This piece closes the lower left border of a toy numeral 5, 18 mm thick, across both halves of its body. Take the numeral's lower left corner in the middle plane as datum. The body's seam runs at Y 6.5 on the left, parallel to a 4.5 mm corner cut, then at Y 3.55 to X 25.85, but steps up to Y 4.3 from X 20.9; in the outside of its left side the body offers a recess 9.1 wide and 1.25 deep, up to Y 12. Inside, its two cannon bearings reach down to Y 1.3 and out to Z ±7.4. Two 1.5 mm hinge pins run along Y at X 23.6, Z ±7, from Y 0.3, with knurled lower ends 1.63 across and 2.5 long that must be held here, below links that start at Y 4.45. A cannon 8.8 wide turns about X 14.5, Y 3.7 and swings out through the numeral's bottom; its flat underside, at Y 0 when stowed, must be stopped after 125°, against 15 N at a muzzle 33 mm from the pivot.

Two rails with a slanted opening between them do both jobs. The opening is 9.1 wide, 0.15 clear of the cannon on each side. Its left end slants at 55°, so the cannon's flat underside meets it squarely at 125°. The contact lies at most 7.1 from the pivot's perpendicular, so 15 N at the muzzle gives at least 15 × 33 / 7.1 = 70 N on the stop. The edge is only 1.2 thick, and a haunch across the corner backs it.

I mould the cap in ABS so that it can be cemented to the body. A tongue 9 wide slides up into the recess and gives the joint area and position.

Each rail ends in a lug under its link, with a 1.54 bore that the 1.63 knurl bites into. The lugs are rounded at 2.35 about the pins, where the hinged flap must pass.

CAD program (FreeCAD, mm):

```python
"""Roof cap. The lower left border of the numeral, which is the roof when the toy stands on its head as a gun; the cannon swings out between its rails."""

import math
import FreeCAD as App
import Part
from FreeCAD import Vector

WIDTH, HEIGHT, HALF = 49, 55, 9
CORNER = 4.5
SEAM_Y, SEAM_X = 36.5, 26
BORDER, BORDER_RISE, BORDER_FILLET, BEVEL = 3.2, 0.3, 0.4, 0.7
SEAM_BEVEL = 0.35
WALL, RIB, DRAFT = 1.3, 1, 1
PLAY, SEAT = 0.15, 0.05  # beside a moving piece, and beside a cemented one
LEAD_IN = 0.3
SLOPE = math.tan(math.radians(DRAFT))
FIELD_Z = HALF - BORDER_RISE
FLOOR_Z = FIELD_Z - WALL
BODY_END = SEAM_X - PLAY
OUTSIDE = 2  # how far a cutter runs past the piece
PIN_SEAT_D = 1.54
PIN_Z = 7
LINK_PITCH = 4.8
KNUCKLE_R = 2.35  # hinged seams are rounded about their pins and so wider, to let body and flap pass at any angles
CAB_LINK_Y = (4.3, 10.3)
LINK_FACE = FIELD_Z - PIN_Z  # a window ends as far from its pin, where the link's face meets it at a right angle
SILL_L, SILL_DEPTH = 1, 0.25  # the slope at a window's end
CAB_LUG_Z = 4.75
BODY_PIN_X = SEAM_X - LINK_PITCH / 2
CAP_Y, TONGUE_Y, TONGUE_HALF = 6.5, 10.3, 4.5
CAP_WALL = 1.2
CAP_RIVET_D, CAP_RIVET_Z, CAP_NOTCH_X = 1.6, 2, 24.2
RIVET_H = 0.4
RELIEF = 0.3
PIVOT = (14.5, 3.7)
PLATE_HALF = 4.4
ELEVATION = 125
# The numeral's outline, true only round the lower left border
NUMERAL = [(CORNER, 0), (WIDTH, 0), (WIDTH, HEIGHT), (0, HEIGHT), (0, CORNER)]
CAP_RAIL_Y = BORDER + BORDER_RISE + SEAT
CAP_SLOPE = CORNER + CAP_RAIL_Y * math.sqrt(2)  # X + Y along the cap's slanted seam
BODY_SHARE = [
    (-OUTSIDE, CAP_Y), (CAP_SLOPE - CAP_Y, CAP_Y), (CAP_SLOPE - CAP_RAIL_Y, CAP_RAIL_Y),
    (SEAM_X + OUTSIDE, CAP_RAIL_Y), (SEAM_X + OUTSIDE, SEAM_Y), (-OUTSIDE, SEAM_Y),
]
ROOF_X = PIVOT[0] - PIVOT[1] * math.tan(math.radians(ELEVATION / 2))  # the land that stops the raised cannon


def rect(x0, x1, y0, y1):
    return [(x0, y0), (x1, y0), (x1, y1), (x0, y1)]


def inset(points, by):
    """An anticlockwise outline with every edge moved inward."""
    moved = []
    for before, corner, after in zip(points[-1:] + points, points, points[1:] + points[:1]):
        a = (Vector(*corner, 0) - Vector(*before, 0)).normalize()
        b = (Vector(*after, 0) - Vector(*corner, 0)).normalize()
        reach = by / (1 + a.dot(b))
        moved.append((corner[0] - (a.y + b.y) * reach, corner[1] + (a.x + b.x) * reach))
    return moved


def sketch(points, height=0):
    """A closed outline at a height."""
    return Part.makePolygon([Vector(*point, height) for point in points + points[:1]])


def rounded(points, height, radius):
    """A closed outline at a height, its corners rounded to the radius."""
    corners = [Vector(*point, height) for point in points]
    arcs = []
    for before, corner, after in zip(corners[-1:] + corners, corners, corners[1:] + corners[:1]):
        a, b = (before - corner).normalize(), (after - corner).normalize()
        half_angle = a.getAngle(b) / 2
        reach = radius / math.tan(half_angle)
        middle = corner + (a + b).normalize() * (radius / math.sin(half_angle) - radius)
        arcs.append((corner + a * reach, middle, corner + b * reach))
    edges = []
    for arc, following in zip(arcs, arcs[1:] + arcs[:1]):
        edges.append(Part.Arc(*arc).toShape())
        edges.append(Part.LineSegment(arc[2], following[0]).toShape())
    return Part.Wire(edges)


def block(points, start, end):
    return Part.Face(sketch(points, start)).extrude(Vector(0, 0, end - start))


def drafted(points, start, end):
    """The two sections of a block or pocket that narrows by the draft from start to end."""
    return [sketch(points, start), sketch(inset(points, abs(end - start) * SLOPE), end)]


def bevelled(points, bevel):
    """The sections of half the numeral's thickness: drafted sides, and a bevel round the face."""
    lean = (HALF - bevel) * SLOPE
    return [*drafted(points, 0, HALF - bevel), sketch(inset(points, lean + bevel), HALF)]


def loft(sections):
    return Part.makeLoft(sections, True, True)


def dome_radius(d, height):
    return (d * d / 4 + height * height) / (2 * height)


def rivet(d, base, way):
    """An imitation rivet head on a base point, with a root that sinks into the wall."""
    radius = dome_radius(d, RIVET_H)
    shank = Part.makeCylinder(d / 2, RELIEF + 2 * RIVET_H, base - way * RELIEF, way)
    return shank.common(Part.makeSphere(radius, base + way * (RIVET_H - radius), way))


CAP_ROOM = inset(NUMERAL, CAP_WALL)
CAP_LUG_X = BODY_PIN_X - LINK_FACE - SILL_L
opening = PLATE_HALF + PLAY
along_y = Vector(0, 1, 0)

# The front half of the numeral, with its raised border
cap = loft(bevelled(NUMERAL, BEVEL))
cap = cap.cut(loft([
    rounded(inset(NUMERAL, BORDER), HALF, BORDER_FILLET),
    rounded(inset(NUMERAL, BORDER + BORDER_RISE), FIELD_Z, BORDER_FILLET),
]))
cap = cap.cut(loft(drafted(BODY_SHARE, 0, HALF)))
cap = cap.cut(block(CAP_ROOM, 0, FLOOR_Z + PLAY))

# Lug that holds the pin on which the link turns
cap = cap.fuse(block(rect(CAP_LUG_X + SEAT, SEAM_X, RIB, CAB_LINK_Y[0]), CAB_LUG_Z, FIELD_Z - SILL_DEPTH))
cap = cap.fuse(block(rect(CAP_NOTCH_X, SEAM_X, RIB, CAB_LINK_Y[0]), CAB_LUG_Z, FIELD_Z))
cap = cap.removeSplitter()
cap = cap.common(loft(bevelled(rect(-OUTSIDE, BODY_END, -OUTSIDE, TONGUE_Y), SEAM_BEVEL)))
pin = Vector(BODY_PIN_X, 0, PIN_Z)
seam_corner = Part.makeBox(KNUCKLE_R + RELIEF, CAP_Y, HALF - PIN_Z, pin)
cap = cap.cut(seam_corner.cut(Part.makeCylinder(KNUCKLE_R, CAP_Y, pin, along_y)))
cap = cap.cut(Part.makeCylinder(PIN_SEAT_D / 2, CAP_Y, pin, along_y))
cap = cap.cut(Part.makeCone(PIN_SEAT_D / 2 + LEAD_IN, PIN_SEAT_D / 2, LEAD_IN, pin, along_y))

# The cannon's opening; its slanted end is the stop, and a haunch backs it
run = 1 / math.tan(math.radians(180 - ELEVATION))
land_x = ROOF_X + CAP_WALL * run
cap = cap.fuse(block([(CORNER, CAP_WALL), (land_x, CAP_WALL), (CAP_WALL + RIB / 2, CORNER)], 0, FLOOR_Z + PLAY))
cap = cap.removeSplitter()
cap = cap.cut(block([
    (ROOF_X - OUTSIDE * run, -OUTSIDE), (SEAM_X, -OUTSIDE), (SEAM_X, CAP_Y), (ROOF_X + CAP_Y * run, CAP_Y),
], 0, opening))

# Rivet on the slope
cap = cap.fuse(rivet(CAP_RIVET_D, Vector(CORNER / 2, CORNER / 2, CAP_RIVET_Z), Vector(-1, -1, 0).normalize()))
cap = cap.fuse(cap.mirror(Vector(0, 0, 0), Vector(0, 0, 1))).removeSplitter()

# Tongue, drawn in (Z, X) and narrowing along Y
tongue = loft(drafted(rect(-TONGUE_HALF, TONGUE_HALF, SEAT * 2, CAP_WALL), CAP_Y - RIB / 2, TONGUE_Y))
tongue.Placement = App.Placement(Vector(0, 0, 0), App.Rotation(Vector(1, 1, 1), -120))
cap = cap.fuse(tongue).removeSplitter()

result = cap
Part.show(result)
```
